- Closes the outlet of a plug-in fan, carries its connector board and leads it blind into a bay.
- Datum: the fan's outlet face and axis. Sockets of 2.16 mm are 36.5 mm above the axis, 29 mm left and right. M3 screws with 7 mm washers sit on a 71.5 mm square.
- The fan's centre is solid to a radius of 19.7 mm; elsewhere no gap over 12 mm. Three screw heads stand 2.1 mm out of that centre, up to 14.5 mm from the axis, and four leads to the header's plug leave it 11 mm below the axis.
- Board: 58 x 1.6 mm, underside 35 mm below the axis, shoulders at 10.5 mm, card edge 22 mm wide to 18 mm. It needs 0.4 mm of float. A header 11 mm wide and 8.8 mm high stands on it.
- Bay: 83 mm square. Its key slot runs from 7.5 mm left to 20.5 mm right, seen from the fan. It takes a key 2.4 mm thick in three steps, which start 7.5 mm left, 0.5 mm right and 11 mm right of the axis, each overlapping the next by 0.5 mm. They reach 7.3, 9.3 and 10 mm from the outlet face, and their tops are 39.6, 39.6 and 38.2 mm above the axis.
- Host slots for guides 7.2 mm high and 4.2 mm wide: 28.6 mm either side, 35.5 mm below. They must centre the card before it enters.
- V-0; 50,000 a year.

Guard, tray, key and guides all point along the axis, so one PC-ABS V0 moulding without slides makes them together.

The plate is 2.5 mm thick, with two 2 mm dowels for the fan. Guard bars are 1.6 mm wide, and the largest gap between them is 8.9 mm. The header's window leaves 9.4 mm above the board, and the header stands close behind it. The middle is left open, since the fan is solid there and its screw heads and leads need the room.

Two horns, 20 mm long, lead the module in between the bay's side walls. Side pads and skids then run 0.3 mm off those walls and the floor. Two guides reach 28 mm from the datum. But for draft, they keep their full size to 24 mm, 6 mm beyond the card's edge. Their tips taper to 1 x 0.8 mm, which corrects 3.1 mm in height and 1.7 mm sideways; more in height, because the cover can lift to the bay's roof.

The board slides into two grooves with 0.4 mm of float, and the fan's flange shuts it in. The stepped key is off centre, so an inverted module is refused.

The part in CadQuery (millimetres):

```python
"""Rear cover."""

import math
import cadquery as cq

SIZE = 80
HOLE_PITCH = 71.5
HALF = SIZE / 2
WALL, DRAFT = 2, 0.75
COVER_PLATE = 2.5
SCREW_HOLE = 3.4
DOWELS, DOWEL_D, DOWEL_H = [(29, 36.5), (-29, 36.5)], 2, 2  # the cover fits the fan one way only
BAY, BAY_PLAY = 83, 0.3  # maker's own square bay, of sheet 1 to 2 thick
FRAME_R = 4.25
BORE = 38
OUTLET = 43.3
COVER = 79.6
GUARD_RINGS, GUARD_CHORD, GUARD_BAR = (19.4, 28.8), 35.5, 1.6  # with the board in, no opening outside the middle passes 10 mm
KEY = [(-7.5, 1, 39.6, 7.3), (0.5, 11.5, 39.6, 9.3), (11, 20.5, 38.2, 10)]  # left, right, top, length
KEY_T = 2.4
KEY_SEAT = 3.5  # the rim is wider under the key
HORN = [(0, 32), (COVER_PLATE, 32), (15, -18), (20, -23.5), (20, -29), (16, -31.8), (0, -32.4)]
HORN_SECTIONS = [(0, 36.9, 39.7), (21, 37.2, 38.6)]  # y, inner and outer face
RUNNER = [(38.5, 12.5), (BAY / 2 - BAY_PLAY - 0.05, 6.5), (BAY / 2 - BAY_PLAY, COVER_PLATE), (38.5, COVER_PLATE)]  # the section of a pad that runs on the bay's wall
SIDE_PAD_Z, SKID_WIDTH = (-31.5, -22.5), 2
BOARD_WIDTH, BOARD_T, BOARD_Z, SHOULDER, RAIL = 58, 1.6, -35, 10.5, 13
TRAY_UNDER, TRAY_FLOOR, TRAY_LIP = -39.7, -37.9, 2.8
TONGUE_WIDTH = 22
FLOAT = 0.4
GUIDE_X, GUIDE_NOSE, GUIDE_LENGTH = 28.6, 4, 15  # at full width 6 mm ahead of the card edge
GUIDE_Z, GUIDE, GUIDE_TIP = -35.5, (7.2, 4.2), (1, 0.8)  # height and width, for the maker's own slots in the host
HEADER = (10.94, 3.48, 8.8)
BOARD_TOP = BOARD_Z + BOARD_T
SLOPE = math.tan(math.radians(DRAFT))


def mirrored(points):
    return points + [(-a, b) for a, b in reversed(points)]


def board_groove():
    """The board floats in it, between the fan's flange and the grooves' ends."""
    length = SHOULDER + FLOAT
    width, height = BOARD_WIDTH + 2 * FLOAT, BOARD_T + 2 * FLOAT
    return (
        cq.Workplane("XZ", origin=(0, length, BOARD_Z + BOARD_T / 2))
        .rect(width, height)
        .workplane(offset=length)
        .rect(width + 2 * length * SLOPE, height + 2 * length * SLOPE)
        .loft(ruled=True)
    )


def opening(width, bottom, top):
    return cq.Workplane("XZ").moveTo(0, (bottom + top) / 2).rect(width, top - bottom).extrude(-COVER_PLATE)


def outlet():
    """The openings of the finger guard, and the way in for the board with its header."""
    sill, window = BOARD_TOP + WALL, (HEADER[0] + 1.2, HEADER[2] + 0.6)
    spokes = cq.Workplane("XZ").polarArray(0, 0, 45, 4, fill=False).box(2 * SIZE, GUARD_BAR, 4 * COVER_PLATE)
    chords = cq.Workplane("XZ").polarArray(GUARD_CHORD, 45, 360, 4).box(GUARD_BAR, SIZE, 4 * COVER_PLATE)
    openings = (
        cq.Workplane("XZ")
        .circle(OUTLET)
        .extrude(-COVER_PLATE)
        .intersect(opening(2 * BORE, sill + GUARD_BAR, BORE - KEY_SEAT))
        .cut(spokes)
        .cut(chords)
        .union(cq.Workplane("XZ").circle(GUARD_RINGS[0]).extrude(-COVER_PLATE))
    )
    for r in GUARD_RINGS:
        ring = cq.Workplane("XZ").circle(r + GUARD_BAR / 2).circle(r - GUARD_BAR / 2).extrude(-COVER_PLATE)
        openings = openings.cut(ring)
    return (
        openings
        .cut(opening(window[0] + 2 * GUARD_BAR, BOARD_TOP, BOARD_TOP + window[1] + GUARD_BAR))
        .union(opening(window[0], BOARD_TOP, BOARD_TOP + window[1]))
        .union(opening(BOARD_WIDTH - 2 * TRAY_LIP, TRAY_FLOOR, sill))
    )


def runners():
    """Two pads on the horns and two skids under the tray hold the plug end within 0.3 of the bay's middle, sideways and downward."""
    pad = (
        cq.Workplane("XY", origin=(0, 0, SIDE_PAD_Z[0]))
        .polyline(RUNNER)
        .close()
        .extrude(SIDE_PAD_Z[1] - SIDE_PAD_Z[0])
    )
    skid = (
        cq.Workplane("YZ", origin=(BOARD_WIDTH / 2 - SKID_WIDTH, 0, 0))
        .polyline([(y, -x) for x, y in RUNNER])
        .close()
        .extrude(SKID_WIDTH)
    )
    return pad.union(skid).mirror("YZ", union=True)


def guide_pin(x):
    """Two of them beside the card centre it on the host's socket before it enters.
    They are higher than wide, since the plug end can lift to the bay's roof."""
    land = GUIDE_LENGTH - GUIDE_NOSE
    return (
        cq.Workplane("ZX", origin=(x, RAIL, GUIDE_Z))
        .slot2D(*GUIDE)
        .workplane(offset=land)
        .slot2D(*[size - 2 * land * SLOPE for size in GUIDE])
        .workplane(offset=GUIDE_NOSE)
        .slot2D(*GUIDE_TIP)
        .loft(ruled=True)
    )


def horns():
    inner_face = [(inner, y) for y, inner, outer in HORN_SECTIONS]
    outer_face = [(outer, y) for y, inner, outer in HORN_SECTIONS]
    return (
        cq.Workplane("XY")
        .polyline(inner_face + outer_face[::-1])
        .close()
        .extrude(HALF, both=True)
        .intersect(cq.Workplane("YZ").polyline(HORN).close().extrude(SIZE))
        .mirror("YZ", union=True)
    )


def tray_section(inset):
    edge, top = BOARD_WIDTH / 2, BOARD_Z + BOARD_T + WALL
    return mirrored([
        (edge + WALL - inset, TRAY_UNDER + inset),
        (edge + WALL - inset, top - inset),
        (edge - TRAY_LIP + inset, top - inset),
        (edge - TRAY_LIP + inset, TRAY_FLOOR - inset),
    ])


def make_rear_cover():
    cover = (
        cq.Workplane("XZ")
        .rect(COVER, COVER)
        .extrude(-COVER_PLATE)
        .edges("|Y")
        .fillet(FRAME_R)
        .cut(outlet())
    )
    cover = cover.union(cq.Workplane("XZ").pushPoints(DOWELS).circle(DOWEL_D / 2).extrude(DOWEL_H))
    for left, right, top, length in KEY:  # the key for the bay
        cover = cover.union(
            cq.Workplane("ZX", origin=((left + right) / 2, 0, top - KEY_T / 2))
            .rect(KEY_T, right - left)
            .extrude(length, taper=1)
        )
    cover = cover.union(horns())  # two horns lead the module into the bay
    tray = (  # a tray with two grooves for the board
        cq.Workplane("XZ")
        .polyline(tray_section(0))
        .close()
        .workplane(offset=-RAIL)
        .polyline(tray_section(RAIL * SLOPE))
        .close()
        .loft(ruled=True)
    )
    socket = (  # the host's socket reaches the board's shoulder
        cq.Workplane("XY", origin=(0, SHOULDER, BOARD_Z))
        .box(2 * TONGUE_WIDTH, 2 * WALL, HALF, centered=(True, False, True))
    )
    cover = cover.union(tray.cut(socket))
    for way in (1, -1):
        cover = cover.union(guide_pin(way * GUIDE_X))
    cover = cover.union(runners()).cut(board_groove())
    screw_holes = (
        cq.Workplane("XZ")
        .rarray(HOLE_PITCH, HOLE_PITCH, 2, 2)
        .circle(SCREW_HOLE / 2)
        .extrude(-COVER_PLATE)
    )
    return cover.cut(screw_holes)


result = make_rear_cover()
```
